A survey antenna has to sit on top of a robot's mast, and their threads don't match. The mast is a 40 mm square hollow profile: thin webs run along its diagonals to a core with an M8 thread, 20 mm deep. The antenna has a 5/8-11 UNC socket, 21 mm deep, in a flat foot. It is 150 mm across and weighs 0.4 kg.

Take the mast's top as z = 0 and its axis as centre. The antenna's cable plug is 14 mm thick, sits 36 mm off the axis and hangs 6 mm below the foot; someone has to screw it on with their fingers. Assume that a branch pushes the antenna sideways with 50 N, 35 mm above its foot. Rain all year. One per robot, so five a year.

Two threads on one axis with a shoulder between them is a lathe part. I turn it from 6061-T6 bar, which needs no coating for rain.

The body is 30 mm across and 27 mm high. That leaves 14 mm between body and plug and keeps the mast's wider top well below the antenna, so fingers can get round the plug.

The M8 stud is 16 mm long and the 5/8-11 spigot 18 mm. Both are shorter than their holes, so the shoulders come tight before the threads bottom. Each thread has a relief at its root, for the same reason.

The branch gives 50 × (27 + 35) = 3.1 N m at the mast. The shoulder bears on the diagonal webs out to a radius of 14 mm, which is a lever of 10 mm against a push square to the mast's side. So about 310 N of clamping keeps it shut, or 11 MPa in the stud's 6 mm relief.

On a round, smooth body no spanner could tighten the stud, or hold the adapter while the antenna is screwed off. So it has two milled flats at the middle of the body's height, 24 mm across and 14 mm high, which end just below the plug. A spanner with 5 N m clamps the stud with about 3 kN, some ten times what the branch asks for. That pulls the relief with about 110 MPa, or 150 MPa together with the twist of tightening; the bar yields at 240 MPa.

The part in FreeCAD (millimetres):

```python
"""Antenna adapter. M8 into the mast and 5/8-11 UNC into the antenna, each with a relief."""

import FreeCAD as App
import Part
from FreeCAD import Vector

ADAPTER_D = 30
ADAPTER_H = 27
ANTENNA_THREAD = 15.875
FLATS, FLATS_H = 24, 14  # for a spanner: size across, height


def turned(points):
    """Half section (radius, z) of a round piece."""
    corners = [Vector(x, 0, z) for x, z in points]
    return Part.Face(Part.makePolygon(corners + corners[:1]))


def stepped(steps, lead=0.8):
    """Outline (radius, z) of a shaft from steps of (diameter, from, to); every outer corner has a lead-in."""
    points = []
    for k, (diameter, start, end) in enumerate(steps):
        r = diameter / 2
        rise = r - steps[k - 1][0] / 2 if k else r
        points += [(r - lead, start), (r, start + lead)] if rise > lead else [(r, start + lead * (rise > 0))]
        points += [(r, end - lead), (r - lead, end)] if k == len(steps) - 1 or steps[k + 1][0] < diameter else [(r, end)]
    return points


ADAPTER_STUD, ADAPTER_SPIGOT = 16, 18

r, top = ANTENNA_THREAD / 2, ADAPTER_H + ADAPTER_SPIGOT
half = turned([(0, -ADAPTER_STUD), (3, -ADAPTER_STUD), (4, 1 - ADAPTER_STUD), (4, -3), (3, -3), (3, 0), *stepped([(ADAPTER_D, 0, ADAPTER_H)]),
               (6.25, ADAPTER_H), (6.25, ADAPTER_H + 5), (r, ADAPTER_H + 5), (r, top - 1.6), (r - 1.6, top), (0, top)])
adapter = half.revolve(Vector(0, 0, 0), Vector(0, 0, 1), 360)
for y in (-FLATS / 2 - ADAPTER_D, FLATS / 2):  # the flats
    corner = Vector(-ADAPTER_D / 2, y, (ADAPTER_H - FLATS_H) / 2)
    adapter = adapter.cut(Part.makeBox(ADAPTER_D, ADAPTER_D, FLATS_H, corner))

result = adapter
Part.show(result)
```
